- Sits on the neck inside a robot's round head; holds the lit eye board and keeps the head from turning or lifting.
- Datum: centre of the neck's top face, which has M4 threads 17 in front and 17 behind, and a 14 mm cable bore.
- Head: a hollow ball of 107 inside radius, centred 75 up. Its weight rests on the neck. Its back half takes one M4 screw, straight behind the centre.
- Eye board: 124 x 52, upright, its back 54 forward and its centre 75 up. It has four M3 holes on a 36 mm square. A plug 12.4 wide and 5.8 high sticks out 10 behind it, 19 below its centre.
- Load: 80 N at the head's centre; a harder push tips even the loaded robot.
- 150 a year.

Two things at different depths must hang from one small face, so the part is a U: a strip of 4 mm aluminium 5052-H32, 50 mm wide, laser-cut and bent twice.

The front leg stands 48 mm forward and 101 mm high. It has four 4.2 mm holes for clinched M3 standoffs, which hold the board 6 mm in front of it, and a 20 x 14 mm window for the plug.

The rear leg's inner face is 67 mm behind the neck's centre. A 7.1 mm hole there takes a 40 mm M4 standoff, a stock length, which ends 0.1 mm short of the shell, so one screw draws the head up without denting it.

The base has an 18 mm hole for the cables between its two screws. An 80 N pull, 75 mm up, bends the strip with 6 N m, or about 50 MPa beside the rear screw.

The model, in CadQuery:

```python
"""Head yoke."""

import math
import cadquery as cq

WALL = 3
HEAD_R = 110
HEAD_Z = 1490
CLEAR = {3: 3.4, 4: 4.5, 5: 5.5, 6: 6.6, 8: 9}
STANDOFF_D = {3: 4.2, 4: 7.1}
PLATE = 4
LEAD_HOLE_D = 14
NECK_TOP = 1415
NECK_PCD = 34
YOKE_W, YOKE_FRONT, EYE_HOLES = 50, -48, (36, 36)
HEAD_STANDOFF = 40
EYE_PLUG = ("Plug 4", 0, -19)


def corners(width, depth):
    return [(x * width / 2, y * depth / 2) for x in (-1, 1) for y in (-1, 1)]


def on_circle(radius, count, start=0):
    return [(radius * math.cos(turn), radius * math.sin(turn)) for turn in (math.radians(start + 360 * k / count) for k in range(count))]


def about(centre, spots):
    return [(centre[0] + x, centre[1] + y) for x, y in spots]


NECK_SCREWS = on_circle(NECK_PCD / 2, 2, 90)
YOKE_BACK = HEAD_R - WALL - 0.1 - HEAD_STANDOFF  # inner face of the rear leg

eye = HEAD_Z - NECK_TOP
front_top, back_top = eye + EYE_HOLES[1] / 2 + 8, eye + 12

# folded sheet: inner bends, then outer bends
yoke = (
    cq.Workplane("YZ")
    .polyline([
        (YOKE_FRONT, front_top),
        (YOKE_FRONT, 0),
        (YOKE_BACK + PLATE, 0),
        (YOKE_BACK + PLATE, back_top),
        (YOKE_BACK, back_top),
        (YOKE_BACK, PLATE),
        (YOKE_FRONT + PLATE, PLATE),
        (YOKE_FRONT + PLATE, front_top),
    ])
    .close()
    .extrude(YOKE_W / 2, both=True)
    .edges("|X")
    .filter(lambda e: abs(e.Center().z - PLATE) < 0.01)
    .fillet(PLATE)
    .edges("|X and <Z")
    .fillet(2 * PLATE)
)

neck_holes = (
    cq.Workplane("XY")
    .circle(LEAD_HOLE_D / 2 + 2)
    .pushPoints(NECK_SCREWS)
    .circle(CLEAR[4] / 2)
    .extrude(PLATE)
)
eye_holes = (
    cq.Workplane("XZ", origin=(0, YOKE_FRONT, 0))
    .pushPoints(about((0, eye), corners(*EYE_HOLES)))
    .circle(STANDOFF_D[3] / 2)
    .extrude(-PLATE)
)
# lets the eye board's plug through
plug_hole = (
    cq.Workplane("XY")
    .box(20, PLATE, 14)
    .edges("|Y")
    .fillet(3)
    .translate((0, YOKE_FRONT + PLATE / 2, eye + EYE_PLUG[2]))
)
back_hole = (
    cq.Workplane("XZ", origin=(0, YOKE_BACK, eye))
    .circle(STANDOFF_D[4] / 2)
    .extrude(-PLATE)
)

result = yoke.cut(neck_holes).cut(eye_holes).cut(plug_hole).cut(back_hole)
```
